A pressurised cartridge tube, 56 mm across, stands upright on the tool plate of a dispensing head, held by two ring brackets. One part must link both rings to the plate. Datum: tube axis, at the lower ring's underside.

- The tool plate's front face is 40 mm behind the axis. It extends from far left to only 8 mm right of the axis, and ends 115 mm up. It is 8 mm thick and can be tapped M4, except at x = 2.5: at heights 70 and 100 its own screws lie in 8 mm counterbores with their heads below the face, and at 109 a 4 mm dowel hole comes 5 mm deep from behind.
- The lower ring fills heights 0 to 10, the upper 152 to 163. Their flat backs are 60 mm wide, with M4 threads at x = ±24 at mid-height. How far they reach back follows from this part.
- The operator screws the tube's cap on by hand, with about 5 N m.
- The part is in plain view.
- 300 a year.

The rings need a common flat face, and the tool plate covers little more than half the width behind the lower one and ends 37 mm below the upper. A flat plate bridges that: 6061, 60 x 163 x 6 mm, milled and anodised gold.

All four fixing screws must land left of the plate's edge, so they stand at x = -20 and 0, at heights 32 and 85. Their heads are 4 mm high and fit in the 6 mm between this part and the tube; they are tightened before the tube goes in. The ring screws come from behind, because the rings cover their own backs. They are countersunk, so the lower left one clears the tool plate.

Tightening the cap twists the free stretch above the upper fixing screws. With 5 N m on a 60 x 6 mm section the shear is 5,000 / (60 x 6² / 3) = 7 MPa. Over 72 mm it turns about 0.2 degrees, and springs back.

The model, in CadQuery:

```python
"""Holder back. y points up from the lower ring's underside, z forward from the tool plate's front face, 40 mm behind the tube's axis.

FOOT_Z (the lower ring's underside), COLLAR_Z (the upper ring's) and the heights in BACK_SCREWS are above the bench.
"""

import cadquery as cq

BOTH = (-1, 1)
CLEAR = {3: 3.4, 4: 4.5, 5: 5.5, 6: 6.6}
COUNTERSINK = {3: 6.72, 4: 8.96}  # ISO 10642
BACK_W, BACK_T, BACK_SCREWS, RING_SCREWS = 60, 6, [(x, z) for x in (-20, 0) for z in (397, 450)], 48
FOOT_Z = 365
FOOT_T = 10
COLLAR_Z = 517
COLLAR_T = 11


def shifted(points, x, y=0):
    return [(a + x, b + y) for a, b in points]


back = (
    cq.Workplane("XY")
    .box(BACK_W, COLLAR_Z + COLLAR_T - FOOT_Z, BACK_T, centered=(True, False, False))
    .faces(">Z")
    .workplane(origin=(0, 0, 0))
    .pushPoints(shifted(BACK_SCREWS, 0, -FOOT_Z))
    .hole(CLEAR[4])
    .copyWorkplane(cq.Workplane("back"))
    .pushPoints([(i * RING_SCREWS / 2, y) for y in (FOOT_T / 2, COLLAR_Z + COLLAR_T / 2 - FOOT_Z) for i in BOTH])
    .cskHole(CLEAR[4], COUNTERSINK[4], 90)
)

result = back
```
